On each arm of a toy drone a cover closes the opening over a motor and the rotor shaft beside it. From the rotor axis, with x outward, the deck lies at z = 6; its opening follows circles of 10.8 mm radius at x = 0 and 7.3 mm at x = −13.2, inside a recess of 15.5 and 9 mm. The motor, 8.5 mm across, stands at x = −13.2 with its top at z = 13.4, its leads loop up to 16.3, and it sheds about 2.5 W at full throttle; it is held only by friction. A 4.5 mm adapter turns on the axis above z = 13.5. A 3 mm boss at x = 9.3, round which the opening is notched to a radius of 1.9 mm, ends at z = 7.4 and takes a 1.4 mm screw, which also clamps a guard that rests on the cover at z = 8.2. Blades pass above z = 20. 400,000 a year.

The cover must be light, let heat out and stop the motor from creeping upward. I mould it in polypropylene with a 0.8 mm wall.

A skirt 2.2 mm high overlaps the deck's opening by 1.5 mm, and by 1.1 mm at the notch for the boss. Its top is at z = 8.2 and its underside at 7.4, so it lies on the boss, and the guard's screw clamps it without bending it. Two 1.4 mm pegs reach 1.5 mm below the deck's surface and locate it in the opening, so one screw is enough.

Over the motor stands a dome that ends at z = 17.6, above the loop of the leads and below the blades. Six slots of 3.4 x 2 mm in its top let the warm air out. Two posts inside end at z = 13.7, 0.3 mm above the motor. They don't load it, but it can't leave its seat.

Round the axis a tower rises to z = 16.5 with a 7.4 mm hole, which leaves almost 1.5 mm round the turning adapter.

The model, in CadQuery:

```python
"""Motor cover."""

import math
import cadquery as cq

WALL = 0.8
DRAFT = 1.5
DECK_Z = 6  # seat of the motor cover
CLEAR = 1.6
MODULE = 0.3
PINION_TEETH = 13
GEAR_TEETH = 75
CENTRES = MODULE * (PINION_TEETH + GEAR_TEETH) / 2
MOTOR_D = 8.5
MOTOR_L = 20
MOTOR_Z = -6.6
COVER_R, COVER_END_R, COVER_RIM, COVER_H = 12.3, 8.8, 1.5, 2.2
TOWER_R, TOWER_TOP_R, TOWER_TOP, TOWER_HOLE = 6.2, 5.5, 16.5, 7.4
DOME_R, DOME_TOP, DOME_FILLET, BRIDGE_W, BRIDGE_TOP = 7.2, 17.6, 4.4, 8.4, 15
GUARD_SCREW = 9.3  # outboard of the rotor axis
ROOT_Z = DECK_Z + COVER_H


def turned(angle, x, y=0.0):
    c, s = math.cos(math.radians(angle)), math.sin(math.radians(angle))
    return x * c - y * s, x * s + y * c


def belt(circles, z):
    """The outline of a belt laid anticlockwise round circles; it passes inside those of negative radius."""
    runs, edges = [], []
    for (x0, y0, r0), (x1, y1, r1) in zip(circles, circles[1:] + circles[:1]):
        way = math.atan2(y1 - y0, x1 - x0) - math.asin((r1 - r0) / math.hypot(x1 - x0, y1 - y0))
        out = cq.Vector(math.sin(way), -math.cos(way), 0)
        runs.append((cq.Vector(x0, y0, z) + out * r0, cq.Vector(x1, y1, z) + out * r1))
    for (a, b), (c, _) in zip(runs, runs[1:] + runs[:1]):
        edges += [cq.Edge.makeLine(a, b), cq.Edge.makeTangentArc(b, b - a, c)]
    return cq.Wire.assembleEdges(edges)


def post(d, free, root, at=(0, 0), draft=0.6):
    """A boss or core pin, d across at its free end, widening toward its root."""
    height = abs(root - free)
    cone = cq.Solid.makeCone(
        d / 2,
        d / 2 + height * math.tan(math.radians(draft)),
        height,
        cq.Vector(*at, free),
        cq.Vector(0, 0, math.copysign(1, root - free)),
    )
    return cq.Workplane(obj=cone)


def swell(outline, height, wall=0.0):
    """Half a cushion on a belt outline, lofted through its contours."""
    contours, last = [], math.radians(84)
    for k in range(7):
        rise = math.sin(last * k / 6) / math.sin(last)
        roll = (1 - math.cos(last * k / 6)) / (1 - math.cos(last))
        z = (height - wall) * rise
        lean = z * math.tan(math.radians(DRAFT))
        contours.append(belt([(x, y, r - wall - lean - (shoulder - wall) * roll) for x, y, r, shoulder in outline], z))
    return cq.Workplane(obj=cq.Solid.makeLoft(contours))


COVER = [(0, 0, COVER_R), (-CENTRES, 0, COVER_END_R)]


def cover_skin(wall=0.0):
    tower = cq.Workplane(
        obj=cq.Solid.makeCone(TOWER_R - wall, TOWER_TOP_R - wall, TOWER_TOP - DECK_Z - wall, cq.Vector(0, 0, DECK_Z))
    )
    tower = tower.edges(">Z").fillet(1.3 - wall)

    dome = post(2 * (DOME_R - wall) - 0.6, DOME_TOP - wall, DECK_Z, (-CENTRES, 0), 2)
    dome = dome.edges(">Z").fillet(DOME_FILLET - wall)

    bridge_h = BRIDGE_TOP - wall - DECK_Z
    lean = bridge_h * math.tan(math.radians(5))
    bridge = (
        cq.Workplane("XY", origin=(-CENTRES / 2, 0, DECK_Z))
        .rect(CENTRES + 2 * lean, BRIDGE_W - 2 * wall + 2 * lean)
        .extrude(bridge_h, taper=5)
        .faces(">Z")
        .edges("|X")
        .fillet(2.6 - wall)
    )

    skirt = swell([(x, y, r, 1.4) for x, y, r in COVER], COVER_H, wall).translate((0, 0, DECK_Z))
    return skirt.union(tower).union(dome).union(bridge)


cover = cover_skin().cut(cover_skin(WALL))

tower_hole = cq.Workplane("XY", origin=(0, 0, TOWER_TOP - 2)).circle(TOWER_HOLE / 2).extrude(3)
screw_hole = (
    cq.Workplane("XY", origin=(GUARD_SCREW, 0, ROOT_Z - WALL - 0.1)).circle(CLEAR / 2).extrude(WALL + 1.1)
)
slots = (
    cq.Workplane("XY", origin=(-CENTRES, 0, DOME_TOP - 5))
    .polarArray(4.5, 30, 360, 6)
    .slot2D(3.4, 2)
    .extrude(6)
)
cover = cover.cut(tower_hole).cut(screw_hole).cut(slots)

slant = math.degrees(math.asin((COVER_R - COVER_END_R) / CENTRES))
pegs = [turned(side * (90 + slant), COVER_R - COVER_RIM - 0.8, side * 5.5) for side in (1, -1)]
cover = cover.union(
    cq.Workplane("XY", origin=(0, 0, DECK_Z - 1.5))
    .pushPoints(pegs)
    .circle(1.4 / 2)
    .extrude(COVER_H - WALL / 2 + 1.5)
)  # they locate it in the deck's opening

stops = [turned(angle, MOTOR_D / 2 - 0.4) for angle in (60, -60)]
for x, y in stops:  # they keep the motor in its seat
    cover = cover.union(post(1.2, MOTOR_Z + MOTOR_L + 0.3, DOME_TOP - WALL, (x - CENTRES, y)))

result = cover
```
